This is the lower heated plate of a sandwich maker. It also carries the lid's hinge. Datum: centre of the cooking face, y front, z up.

- A food ring of 51.5 mm radius stands on it.
- Hinge axis: y = -66.5, z = 29.25. The lid's two struts lie at |x| = 9.5 to 14.8 there, with ends of 7 mm radius. With the lid shut, their rear faces rise from these ends and lean 1° to the rear.
- Each pivot screw has a 7.6 mm, 90° head with its face at |x| = 23.15, and an M5 thread from 2.4 to 7.8 mm below that face.
- The lid must stop at 108° under 2.2 Nm.
- Three base posts end at z = -10.5, at radius 48 and 90°, 225° and 315°; M3 screws come up through them.
- The base's spill dam, 1.4 mm thick with 60.1 mm inner radius, rises to z = -1.5. At the rear it runs round a tongue 42.6 mm wide, to y = -70.4.
- It takes a 300 W heater with 6.5 mm tube, a thermostat on an M4 × 5 stud, and a 5 × 14 mm fuse that must stay under 200 °C in normal use.
- M3 screws also hold a heat shield at x = ±39.5, y = 0, the earth lug at x = 4, y = -45, and an 8 mm wide leaf clip that presses on the fuse from 12 mm behind it.
- 100,000 a year.

Heat spreading, hinge struts and many seats in one piece point to a die casting. It is aluminium A380, cast round the heater and PTFE-coated.

The disc is 2.5 mm thick. The heater runs at 31 mm radius, open to the rear, in an 11 mm ridge under the disc that holds it to 2 mm past its middle. The thermostat's boss stands 12 mm in front of centre, inside the closed bow. The fuse's saddle lies 12 mm behind, toward the open ends, where it is cooler.

Two struts rise outside the lid's. They are cored from below, which leaves walls of about 3 mm round the core. Their front legs and the ends that take the M5 screws stay solid, 8 to 9 mm thick, and may hold shrinkage pores, so the first castings must be cut open at both places. Each strut gives the M5 screw about 5.4 mm of thread. Shoulders on their inner sides meet the lid's struts at 108°.

The dam enters a groove 1.3 mm deep, with 0.3 mm over its top and 1.2 mm of plate left. Studs 8 mm long reach the base posts and take the M3 threads. Only the clip's stud is shorter, 6.5 mm, which is 0.5 mm short of the fuse's top, so that the clip is sprung over the fuse.

The part in CadQuery (millimetres):

```python
"""Bottom plate, upside down: z = 0 is its back face and z points down, so the cooking face lies at z = -2.5 and x is mirrored.
BASE_H and HINGE_Z are heights above the table."""

from math import acos, atan2, cos, degrees, hypot, radians, sin, sqrt, tan
import cadquery as cq

BASE_H = 50
PLATE_T = 2.5
LOWER_H = 28
EGG_T = 2.5
HINGE_Y = -66.5
HINGE_Z = BASE_H + PLATE_T + LOWER_H + EGG_T / 2
LID_OPEN = 108
FIX_ANGLES = (90, 225, 315)  # screws between shell and plate
RIM_GAP = 0.3  # the plate rests on the base's three posts, and its groove stays this far off the dam's top
DAM_R, DAM_W, DAM_Y, DAM_T, DAM_H, DAM_PLAY = 60.1, 42.6, -70.4, 1.4, 1, 0.5  # a dam on the rim stands in a groove of the plate
BASE_BOX_Y = -73.5
POST_R = 48
PLATE_R = 63.5
BOTTOM_TONGUE_W = 50
HEATER_D, HEATER_R, HEATER_Z, HEATER_END, HEATER_BEND = 6.5, 31, 3.75, 230, 9
RIDGE_W, WRAP = 11, 2  # the tube is cast in, to 2 above its middle; the die holds it by its crown
RIDGE_LIP, LIP_BEVEL = 0.6, 52  # the ridge's lips meet the tube square, with no feather edge
SHIELD_FIX_R = 39.5
STUD_D = 6.5
STUD_H = 8
TAP_DEPTH = 5.8
EARTH_AT = (-4, -45)
STAT_BOSS_D = 12
STAT_AT = (0, 12, 7.5)
STAT_TAP = 6.1
FUSE_D, FUSE_L, FUSE_Y, FUSE_Z = 5, 14, -12, 4.5  # toward the heater's cold ends, out of the thermostat's overshoot
CLIP_W = 8
CLIP_SPAN = 12
CLIP_SPRING = 0.5
LIP_ANGLE, LIP_H = 27, 3
OUTER_STRUT_X, OUTER_STRUT_R, OUTER_STRUT_FOOT = (14.8, 24), 5.6, (-73, -51.5)  # thick enough for a rolled thread and its run-out
INNER_STRUT_R = 7
SHOULDER_X, STRUT_DRAFT, STRUT_EDGE = 11, 1, 0.8
TIE_RIBS = ((26, -68), (39, -57.5))  # width, y
PIVOT_D = 5
PIVOT_SINK_D = 8.8
PIVOT_RELIEF = 2.4


def polar(r, angle, about=(0, 0)):
    return about[0] + r * cos(radians(angle)), about[1] + r * sin(radians(angle))


def slope(angle):
    return tan(radians(angle))


def drafted(outline, z0, z1, draft):
    """An outline at z0, drawn to z1 and narrowing on the way."""
    foot = outline.val()
    end = foot.offset2D(-abs(z1 - z0) * slope(draft), "intersection")[0]
    wires = [foot.moved(cq.Location((0, 0, z0))), end.moved(cq.Location((0, 0, z1)))]
    return cq.Workplane(obj=cq.Solid.makeLoft(wires, True))


def peg(d, z0, z1, draft=1.5):
    """A round boss or core pin, d across at its free end z1."""
    root = d / 2 + abs(z1 - z0) * slope(draft)
    cone = cq.Solid.makeCone(root, d / 2, abs(z1 - z0), cq.Vector(0, 0, z0), cq.Vector(0, 0, z1 - z0))
    return cq.Workplane(obj=cone)


def pad(width, y0, y1, r):
    return (
        cq.Workplane()
        .center(0, (y0 + y1) / 2)
        .rect(width - 2 * r, abs(y1 - y0) - 2 * r)
        .offset2D(r)
    )


def keyhole(r, width, y, corner):
    """A disc with a tongue to the rear."""
    x, neck = width / 2, 2
    neck_y = -sqrt((r + neck) ** 2 - (x + neck) ** 2)
    disc_x, disc_y = (x + neck) * r / (r + neck), neck_y * r / (r + neck)
    return (
        cq.Workplane()
        .moveTo(corner - x, y)
        .lineTo(x - corner, y)
        .radiusArc((x, y + corner), -corner)
        .lineTo(x, neck_y)
        .radiusArc((disc_x, disc_y), neck)
        .threePointArc((0, r), (-disc_x, disc_y))
        .radiusArc((-x, neck_y), neck)
        .lineTo(-x, y + corner)
        .radiusArc((corner - x, y), -corner)
        .close()
    )


def sector(r0, r1, angle, span):
    a, b = angle - span / 2, angle + span / 2
    return (
        cq.Workplane()
        .moveTo(*polar(r0, a))
        .lineTo(*polar(r1, a))
        .threePointArc(polar(r1, angle), polar(r1, b))
        .lineTo(*polar(r0, b))
        .threePointArc(polar(r0, angle), polar(r0, a))
        .close()
    )


def heater_slot(width):
    """A slot of this width along the heater's bow."""
    r0, r1 = HEATER_R - width / 2, HEATER_R + width / 2
    start, end = 180 - HEATER_END, HEATER_END
    tip = polar(width / 2, end + 90, polar(HEATER_R, end))
    return (
        cq.Workplane()
        .moveTo(*polar(r1, start))
        .threePointArc((0, r1), polar(r1, end))
        .threePointArc(tip, polar(r0, end))
        .threePointArc((0, r0), polar(r0, start))
        .threePointArc((-tip[0], tip[1]), polar(r1, start))
        .close()
    )


def across(points, width=200):
    """A side view (y, z), drawn along x."""
    return cq.Workplane("YZ").polyline(points).close().extrude(width / 2, both=True)


def wedge(x0, x1, z0, z1, draft):
    """A slab from x0 to x1 at z0 that thins toward z1."""
    lean = abs(z1 - z0) * slope(draft)
    points = [(x0, z0), (x1, z0), (x1 - lean, z1), (x0 + lean, z1)]
    return cq.Workplane("XZ").polyline(points).close().extrude(100, both=True)


def tangent_point(point, centre, r, side):
    """Where the line from a point touches a circle."""
    dx, dy = point[0] - centre[0], point[1] - centre[1]
    return polar(r, degrees(atan2(dy, dx) + side * acos(r / hypot(dx, dy))), centre)


def lobe(centre, r, rear, front):
    """Side view of a strut: a round end on tangents from two root points."""
    return (
        cq.Workplane("YZ")
        .moveTo(*rear)
        .lineTo(*tangent_point(rear, centre, r, 1))
        .threePointArc((centre[0], centre[1] - r), tangent_point(front, centre, r, -1))
        .lineTo(*front)
        .close()
    )


def tapped(d, pitch, depth):
    """A blind tapped hole, down from the origin."""
    core, end = (d - pitch) / 2, depth + 1.5 * pitch
    points = [(0, 0), (0, -end - 0.6 * core), (core, -end), (core, -depth), (d / 2, -depth), (d / 2, 0)]
    return cq.Workplane("XZ").polyline(points).close().revolve(360, (0, 0, 0), (0, 1, 0))


def dam_line(out):
    """The outline that lies so far outside the dam's inner face."""
    return keyhole(DAM_R + out, DAM_W + 2 * out, DAM_Y - out, 3.7 + out)


def dam(z0, z1, play=0):
    """The dam, or with play its groove"""
    return drafted(dam_line(DAM_T + play), z0, z1, 3).cut(drafted(dam_line(-play), z0, z1, -3))


SHIELD_STUDS = [(side * SHIELD_FIX_R, 0, STUD_H) for side in (-1, 1)]
EARTH_STUD = (*EARTH_AT, STUD_H)
CLIP_STUD = (0, FUSE_Y - CLIP_SPAN, FUSE_Z + FUSE_D / 2 - CLIP_SPRING)
POST_STUDS = [(*polar(POST_R, a), STUD_H) for a in FIX_ANGLES]
TOP_STUDS = [*SHIELD_STUDS, EARTH_STUD, CLIP_STUD]
BOTTOM_STUDS = [*TOP_STUDS, *POST_STUDS]
HEATER_TIP = polar(HEATER_BEND, HEATER_END + 90, polar(HEATER_R, HEATER_END))
HEATER_TOP = HEATER_Z + HEATER_BEND
BOTTOM_AXIS = (HINGE_Y, BASE_H - HINGE_Z)
SINK_X = OUTER_STRUT_X[1] + BOTTOM_AXIS[1] * slope(STRUT_DRAFT)


def elbow():
    """The casting climbs the outside of the tube's bend, so that the die draws off it"""
    r = RIDGE_W / 2 + 0.3
    outline = (
        cq.Workplane()
        .moveTo(-r, 0)
        .lineTo(r, 0)
        .lineTo(r, HEATER_BEND)
        .threePointArc((0, HEATER_BEND + r), (-r, HEATER_BEND))
        .close()
    )
    inside = (
        cq.Workplane("YZ")
        .center(0, HEATER_TOP)
        .circle(HEATER_BEND - WRAP - 0.4)
        .extrude(RIDGE_W, both=True)
    )
    return (
        drafted(outline, 0, HEATER_TOP, 4)
        .cut(inside)
        .rotate((0, 0, 0), (0, 0, 1), HEATER_END)
        .translate((*polar(HEATER_R, HEATER_END), 0))
    )


def heated_plate(tongue_w, tongue_y, studs):
    """The disc, and on its back the heater's ridge, the studs, the thermostat's boss and the fuse's saddle"""
    ridge_top = HEATER_Z + WRAP + RIDGE_LIP
    foot = cq.selectors.BoxSelector((-40, -40, -1), (40, 40, 1), boundingbox=True)
    body = (
        drafted(keyhole(PLATE_R, tongue_w, tongue_y, 1.5), 0, -PLATE_T, 2)
        .union(drafted(heater_slot(RIDGE_W), 0, ridge_top, 5))
        .edges(foot)
        .fillet(0.8)
    )
    lips = heater_slot(2 * (WRAP + RIDGE_LIP) * slope(LIP_BEVEL))
    body = body.cut(drafted(lips, ridge_top, ridge_top - 2 * RIDGE_LIP, LIP_BEVEL))
    body = body.union(elbow()).union(elbow().mirror("YZ"))
    for x, y, z in studs:
        body = body.union(peg(STUD_D, 0, z, 2).translate((x, y, 0)))

    stat = (*STAT_AT[:2], 0)
    body = body.union(peg(STAT_BOSS_D, 0, STAT_AT[2], 3).translate(stat))
    body = body.cut(peg(2.6, STAT_AT[2], 0.5, 2).translate(stat))

    body = body.union(drafted(pad(FUSE_L + 5, FUSE_Y - 4.5, FUSE_Y + 4.5, 1), 0, FUSE_Z - 0.6, 5))
    for r, length in ((FUSE_D / 2 + 0.05, FUSE_L + 0.4), (1.3, FUSE_L + 6)):
        body = body.cut(
            cq.Workplane("YZ").center(FUSE_Y, FUSE_Z + 0.05).circle(r).extrude(length / 2, both=True)
        )
    for side in (-1, 1):  # pips that keep the clip from turning
        body = body.union(peg(3, 0, STUD_H, 3).translate((side * (CLIP_W / 2 + 1.8), FUSE_Y - 5, 0)))
    return body


def tapped_holes(studs):
    return [tapped(4, 0.7, STAT_TAP).translate(STAT_AT), *[tapped(3, 0.5, TAP_DEPTH).translate(at) for at in studs]]


def eased(strut):
    """Rounds the edges of a strut's outer face."""
    return strut.faces(">X").edges("not >Z").fillet(STRUT_EDGE)


def cast_bottom_plate():
    root, (rear, front) = -PLATE_T, OUTER_STRUT_FOOT
    # The shoulder's top lies along the rear face of the lid's strut when the lid is open.
    touch = polar(INNER_STRUT_R, 179 - LID_OPEN, BOTTOM_AXIS)
    heel, toe = polar(10, 269 - LID_OPEN, touch), polar(4.5, 269 - LID_OPEN, touch)

    body = heated_plate(BOTTOM_TONGUE_W, BASE_BOX_Y, BOTTOM_STUDS)
    body = body.union(drafted(sector(PLATE_R - 2.7, PLATE_R - 0.2, 90, 2 * LIP_ANGLE), root, root - LIP_H, 4))

    side = lobe(BOTTOM_AXIS, OUTER_STRUT_R, (rear, root), (front, root)).extrude(30)
    shoulder = across(
        [(heel[0], root), heel, toe, (HINGE_Y + 3.5, toe[1]), (HINGE_Y + 8.5, root)]
    ).intersect(wedge(SHOULDER_X, OUTER_STRUT_X[0] + 2, root, -40, STRUT_DRAFT))
    strut = eased(side.intersect(wedge(*OUTER_STRUT_X, root, -40, STRUT_DRAFT).union(shoulder)))
    hollow = (
        across([(rear + 2.6, 1), (HINGE_Y - 2.7, -19), (HINGE_Y + 1.5, -19), (HINGE_Y + 6.5, 1)])
        .intersect(wedge(SHOULDER_X + 2.6, OUTER_STRUT_X[1] - 2.4, 1, -20, 3))
        .edges("not >Z")
        .fillet(0.8)
    )
    body = body.union(strut).union(strut.mirror("YZ"))
    body = body.cut(hollow).cut(hollow.mirror("YZ"))

    for width, y in TIE_RIBS:  # ribs that tie the struts together
        body = body.union(drafted(pad(width, y - 1.5, y + 1.5, 1.2), 0, 6, 3))
    return body.cut(dam(0, -DAM_H - RIM_GAP, DAM_PLAY))


def pivot_hole():
    """The countersunk pivot hole of the strut at +x."""
    sink, relief, hole = PIVOT_SINK_D / 2, PIVOT_D / 2 + 0.1, PIVOT_D / 2
    relief_x = SINK_X - PIVOT_RELIEF - 0.3  # relief for the thread's run-out
    points = [
        (SINK_X + 1, 0),
        (SINK_X + 1, sink),
        (SINK_X, sink),
        (SINK_X - sink + relief, relief),
        (relief_x, relief),
        (relief_x, hole),
        (SINK_X - 12, hole),
        (SINK_X - 12, 0),
    ]
    return (
        cq.Workplane("XY", origin=(0, *BOTTOM_AXIS))
        .polyline(points)
        .close()
        .revolve(360, (0, 0, 0), (1, 0, 0))
    )


def make_bottom_plate():
    body = cast_bottom_plate().cut(make_heater())
    for hole in tapped_holes(BOTTOM_STUDS):
        body = body.cut(hole)
    return body.cut(pivot_hole()).cut(pivot_hole().mirror("YZ"))


def make_heater():
    x, y = polar(HEATER_R, HEATER_END)
    way_x, way_y = polar(1, HEATER_END + 90)
    tip_x, tip_y = HEATER_TIP
    end, far_end = cq.Vector(x, y, HEATER_Z), cq.Vector(-x, y, HEATER_Z)
    tip, far_tip = cq.Vector(tip_x, tip_y, HEATER_TOP), cq.Vector(-tip_x, tip_y, HEATER_TOP)
    path = cq.Wire.assembleEdges(
        [
            cq.Edge.makeTangentArc(tip, cq.Vector(0, 0, -1), end),
            cq.Edge.makeThreePointArc(end, cq.Vector(0, HEATER_R, HEATER_Z), far_end),
            cq.Edge.makeTangentArc(far_end, cq.Vector(-way_x, way_y, 0), far_tip),
        ]
    )
    return cq.Workplane("XY", origin=(tip_x, tip_y, HEATER_TOP)).circle(HEATER_D / 2).sweep(path)


result = make_bottom_plate()
```
